This is the underside of a dancing toy robot's foot, and it takes the ankle's torque. Sizes in mm: x outward and y rearward from the hip axis, z from the table.

- Shoe above: hollow ABS, wall 1.5, lower edge at z 3.8. Outline x −13.3 to 29.9, y ±38.8, corner radii 9 inside and 22 outside. Screw bosses with 1.6 pilots end at z 4.3, at x −4 and 11, y ±28. Its pocket for the leg is open to the inner side and reaches x 16.4 and y ±20.7; the pocket's wall, 1.4 thick, and its floor come down to z 3.8. Slots in that floor, 20.6 wide, run from y 17.4 to 20.7 at both ends.
- Ankle axis along y at z 16: a servo hub at one end and a bush at the other, each a 9 × 9 square with corners rounded by 0.8, 2.6 thick, from y 17.8 to 20.4. The shoe is already round them when this piece is pushed up from below; ledges in the shoe, 12 wide with their underside at z 20.6, then keep them in their seats.
- A rubber tread, 1 thick, is stuck below and touches the table.
- Torque 0.16 N m at the hub's end.
- One shape for both feet, turned end for end: 100,000 a year.

Turning the piece end for end swaps hub and bush, so both ends get the same seat. I mould it in ABS as a tray with a 1.6 floor and two uprights.

The uprights are 20 wide and 2.85 thick and rise through the shoe's slots to z 20.4. Each has an open square seat, 9.04 wide at its floor and slightly wider above, so it slides up round the hub easily and then fits closely. At full torque one side of the seat bends with about 180 N mm (160 × 8.2 / 7.4) at its root, a section about 5 × 2.7: 180 / 11 = 16 MPa. ABS would bear that, but the seat's two lower corners lie just at this root. A sharp corner about trebles the stress, to 48 MPa, and ABS yields at about 40. So these corners are rounded by 0.6, which clears the 0.8 on hub and bush: the factor falls to about 1.7 and the stress to 27 MPa, which ABS bears.

A lip 1.1 thick stands inside the shoe's wall and locates it. Four screws enter from below in sunk wells, which the tread covers. The tread's recess is 0.7 deep, so the rubber stands 0.3 proud and the plastic stays off the table while the foot is flat. Roots at the floor are rounded by 0.8.

The part in FreeCAD (millimetres):

```python
"""Sole."""

import math
import FreeCAD as App
import Part
from FreeCAD import Vector

ANKLE_Z = 16
LIMB_WALL = 1.5
RIB = 1.1
DRAFT = 1
PLAY = 0.1  # between mouldings that nest
SOLE_Z = 3.8
SHOE_ROWS = [(3.8, -13.3, 29.9, 38.8, 9, 22), (8, -13.1, 29.5, 38.5, 9, 22), (12, -12.8, 28.8, 37.5, 9, 21.5), (14, -12.6, 28.2, 36.2, 8.8, 20.7),
             (16, -12.4, 27.3, 33.9, 8.2, 19),
             (18, -12.1, 26.2, 30.8, 7, 16.5), (20, -11.7, 24.7, 27.3, 5, 13), (22, -11, 22.5, 24.4, 3, 9.5), (23.3, -10.5, 20.7, 23.5, 2.2, 7.5),
             (24.7, -10.1, 18.6, 23.2, 1.8, 6)]
POCKET_X, POCKET_Y, POCKET_R = 16.4, 20.7, 4
CLEAR = 2.3
WELL = 4.3
WELL_BOSS = 6.7
SEAT = 1.6
HUB_SQUARE = 9
SOLE_LOW, SOLE_FLOOR, SOLE_LIP, TREAD_T, TREAD_IN = 0.3, 1.6, 1.4, 1, 2.5
FOOT_SCREWS, FOOT_SEAT_Z = [(x, y) for x in (-4, 11) for y in (-28, 28)], 2.7
UPRIGHT, UPRIGHT_TOP = (20, 17.7, 20.55), 20.4  # width, inner and outer y


def tan(degrees):
    return math.tan(math.radians(degrees))


def block(x0, x1, y0, y1, z0, z1):
    return Part.makeBox(abs(x1 - x0), abs(y1 - y0), abs(z1 - z0), Vector(min(x0, x1), min(y0, y1), min(z0, z1)))


def rod(at, way, d, length, draft=0.5):
    """A round boss or hole: d across at `at`, growing by the draft along `way`."""
    if draft:
        return Part.makeCone(d / 2, d / 2 + length * tan(draft), length, Vector(*at), Vector(*way))
    return Part.makeCylinder(d / 2, length, Vector(*at), Vector(*way))


def rounded(points, radii):
    """A polygon in XY with a radius at each corner (0 leaves it sharp)."""
    points, turns = [Vector(x, y, 0) for x, y in points], []
    for k, (p, r) in enumerate(zip(points, radii)):
        a, b = (points[k - 1] - p).normalize(), (points[(k + 1) % len(points)] - p).normalize()
        half = a.getAngle(b) / 2
        turns.append([p + a * (r / math.tan(half)), p + (a + b).normalize() * (r / math.sin(half) - r), p + b * (r / math.tan(half))] if r else [p])
    edges = []
    for k, turn in enumerate(turns):
        if len(turn) > 1:
            edges.append(Part.Arc(*turn).toShape())
        edges.append(Part.LineSegment(turn[-1], turns[(k + 1) % len(turns)][0]).toShape())
    return Part.Wire(edges)


def oblong(w, h, r=0.0, centre=(0, 0)):
    x, y = centre
    return rounded([(x - w / 2, y - h / 2), (x + w / 2, y - h / 2), (x + w / 2, y + h / 2), (x - w / 2, y + h / 2)], [r] * 4)


def above(z, outline):
    return outline.translated(Vector(0, 0, z))


def prism(outline, start, end):
    """An outline in XY, extruded between two heights."""
    return Part.Face(above(start, outline)).extrude(Vector(0, 0, end - start))


def sole_outline(less=0.0):
    _, x0, x1, half, r0, r1 = SHOE_ROWS[0]
    x0, x1, half = x0 + less, x1 - less, half - less
    return rounded([(x0, -half), (x1, -half), (x1, half), (x0, half)], [r - less for r in (r0, r1, r1, r0)])


def shoe_pocket(more, low):
    """The opening for the leg, open to the inner side; `more` gives the outside of its wall."""
    return prism(oblong(50, 2 * (POCKET_Y + more), POCKET_R + more, (POCKET_X + more - 25, 0)), low, low + 25)


wide, y0, y1 = UPRIGHT
inner, outer = SHOE_ROWS[0][1:3]
floor, seat = TREAD_T + SOLE_FLOOR, ANKLE_Z - HUB_SQUARE / 2

low_outline = sole_outline((SOLE_Z - SOLE_LOW) * tan(1.5 * DRAFT))
sole = Part.makeLoft([above(SOLE_LOW, low_outline), above(SOLE_Z, sole_outline())], True, True)
sole = sole.makeFillet(0.6, [e for e in sole.Edges if abs(e.CenterOfMass.z - SOLE_LOW) < 0.01])
sole = sole.cut(prism(sole_outline(TREAD_IN - 0.2), 0, TREAD_T))

lip = prism(sole_outline(LIMB_WALL + 0.25), floor, SOLE_Z + SOLE_LIP)
lip = lip.cut(shoe_pocket(1.5 * LIMB_WALL + PLAY, SOLE_Z))  # lip inside the shoe
sole = sole.fuse(lip).removeSplitter()
sole = sole.cut(prism(sole_outline(LIMB_WALL + 0.25 + RIB), floor, SOLE_Z + SOLE_LIP))

# ribs under the shoe's floor
parts = [block(-RIB / 2, RIB / 2, -y1, y1, floor, SOLE_Z),
         block(inner + LIMB_WALL + 0.1, outer - LIMB_WALL - 0.1, -RIB / 2, RIB / 2, floor, SOLE_Z)]
for side in (-1, 1):
    middle = (0, side * (y0 + y1) / 2)
    parts.append(block(inner + LIMB_WALL, wide / 2, side * y0, side * y1, floor, SOLE_Z))  # an upright's foot runs into the rim
    parts.append(Part.makeLoft([above(SOLE_Z, oblong(wide, y1 - y0, 0, middle)),
                                above(UPRIGHT_TOP, oblong(wide - 2.2, y1 - y0 - 0.36, 0, middle))], True, True))
sole = sole.multiFuse(parts).removeSplitter()

# square seats for hub and bush, with a lead-in
a, b = HUB_SQUARE / 2 + 0.02, HUB_SQUARE / 2 + 0.11
seats = rounded([(-a, seat), (a, seat), (b, UPRIGHT_TOP - 0.5), (b + 0.5, UPRIGHT_TOP), (-b - 0.5, UPRIGHT_TOP), (-b, UPRIGHT_TOP - 0.5)],
                [0.6, 0.6, 0, 0, 0, 0])  # roots of the seats' sides; clears the 0.8 on hub and bush
seats = seats.rotated(Vector(0, 0, 0), Vector(1, 0, 0), 90).translated(Vector(0, -y1 - 1, 0))
sole = sole.cut(Part.Face(seats).extrude(Vector(0, 2 * (y1 + 1), 0)))

sole = sole.multiFuse([rod((x, y, FOOT_SEAT_Z + SEAT), (0, 0, -1), WELL_BOSS, SEAT + 0.5) for x, y in FOOT_SCREWS]).removeSplitter()
sole = sole.makeFillet(SOLE_FLOOR / 2, [e for e in sole.Edges if abs(e.CenterOfMass.z - floor) < 0.01])  # roots of rim, ribs, bosses and uprights
for x, y in FOOT_SCREWS:
    sole = sole.cut(rod((x, y, FOOT_SEAT_Z), (0, 0, -1), WELL, 3))
    sole = sole.cut(rod((x, y, 0), (0, 0, 1), CLEAR, 6, 0))

result = sole
Part.show(result)
```
